- Closes the input side of a large reducer at a robot's shoulder and carries the servo motor that drives it.
- Reducer side (datum face): case Ø444, centring spigot Ø340 standing 4.5 mm proud, 24 M12 screws on a Ø410 circle. The same screws clamp cover and reducer to the robot's frame, and hold the reducer's torque, 13,470 Nm at peak.
- Motor side: flange 172 mm square, pilot Ø114 × 4, four M12 on a Ø200 circle. The motor's flange face must lie 23 mm from the datum face. Its gear enters the reducer, so both pilots must share one centre.
- O-ring grooves are in reducer and motor.
- Oil has to be filled and drained here, through M18 plugs.
- Motor: 24 kg, overhung about 100 mm; 75 Nm peak.
- 600 a year, two per robot.

The motor's loads are small: it hangs on with about 25 Nm and reacts 75 Nm. The rim bears more, as the 24 screws clamp through it. To hold 13,470 Nm by friction at a radius of 205 mm, with a coefficient of 0.12, each must press with at least 23 kN; the iron under the heads passes this on in plain compression. What matters is that both pilots are concentric and both faces flat and oil-tight. Ductile iron is stiff and expands like the frame behind it. At 600 a year a normal pattern pays, and the shape draws straight from the sand.

Both faces are milled and both pilots bored: Ø340, 6 mm deep, for the reducer, and Ø114 right through for the motor. The middle is 17 mm thick, which gives the motor's M12 screws 17 mm of thread. Their holes break through into the oil, outside the motor's O-ring, so these four screws go in with thread sealant. Outside the motor's seat the plate rises by 3 mm.

The rim is 14 mm thick, and only the 24 screw seats are spot-faced, down to 12 mm. Two M18 plugs sit opposite each other at radius 158, so that one can fill or vent while the other drains.

The part in CadQuery (millimetres):

```python
"""Shoulder flange."""

import cadquery as cq

STOCK = 3  # machining stock on castings
CLEAR = {3: 3.4, 4: 4.5, 5: 5.5, 6: 6.6, 8: 9, 10: 11, 12: 13.5, 16: 17.5, 20: 22}

MAIN_PILOT = 114
MAIN_BOLTS = 100
ARM_GEAR_SCREWS = 24
ARM_GEAR_SCREW_R = 205
ARM_GEAR_SCREW = 12
ARM_SPIGOT = 340
FLANGE_RIM = 12
FLANGE_SEAT = 23
FLANGE_TOP = 26
FLANGE_PLUGS = [(0, 158), (0, -158)]
FLANGE_PLUG_SEAT = FLANGE_TOP - 1.5
LEAD = 0.8  # lead-in of bores and spigots


def top(z):
    return cq.Workplane("XY", origin=(0, 0, z))


def rim(r):
    return lambda e: e.geomType() == "CIRCLE" and abs(e.radius() - r) < 0.01


rim_top = FLANGE_RIM + 2
joint_r = 222 - 0.4 * STOCK / (STOCK + rim_top)  # the drafted rim at the joint face
pilot_r = MAIN_PILOT / 2
spigot_r = ARM_SPIGOT / 2

flange = (
    cq.Workplane("XZ")
    .polyline([
        # reducer pilot and joint face
        (pilot_r, 6), (spigot_r, 6), (spigot_r, LEAD), (spigot_r + LEAD, 0), (joint_r, 0),
        # cast outside
        (221.6, rim_top), (193, rim_top), (187, FLANGE_TOP),
        # motor seat and motor pilot
        (123, FLANGE_TOP), (123, FLANGE_SEAT), (pilot_r + LEAD, FLANGE_SEAT), (pilot_r, FLANGE_SEAT - LEAD),
    ])
    .close()
    .revolve(360, (0, 0, 0), (0, 1, 0))
)
flange = flange.edges().filter(rim(221.6)).fillet(2)
flange = flange.edges().filter(rim(193)).fillet(3)
flange = flange.edges().filter(rim(187)).fillet(5)

result = (
    flange
    # flange screws and their seats
    .copyWorkplane(top(FLANGE_RIM + 3))
    .polarArray(ARM_GEAR_SCREW_R, 180 / ARM_GEAR_SCREWS, 360, ARM_GEAR_SCREWS)
    .cboreHole(CLEAR[ARM_GEAR_SCREW], 20, 3)
    # motor screws
    .copyWorkplane(top(FLANGE_SEAT))
    .polarArray(MAIN_BOLTS, 45, 360, 4)
    .hole(12)
    # oil plugs and their seats
    .copyWorkplane(top(FLANGE_TOP))
    .pushPoints(FLANGE_PLUGS)
    .cboreHole(18, 28, FLANGE_TOP - FLANGE_PLUG_SEAT)
)
```
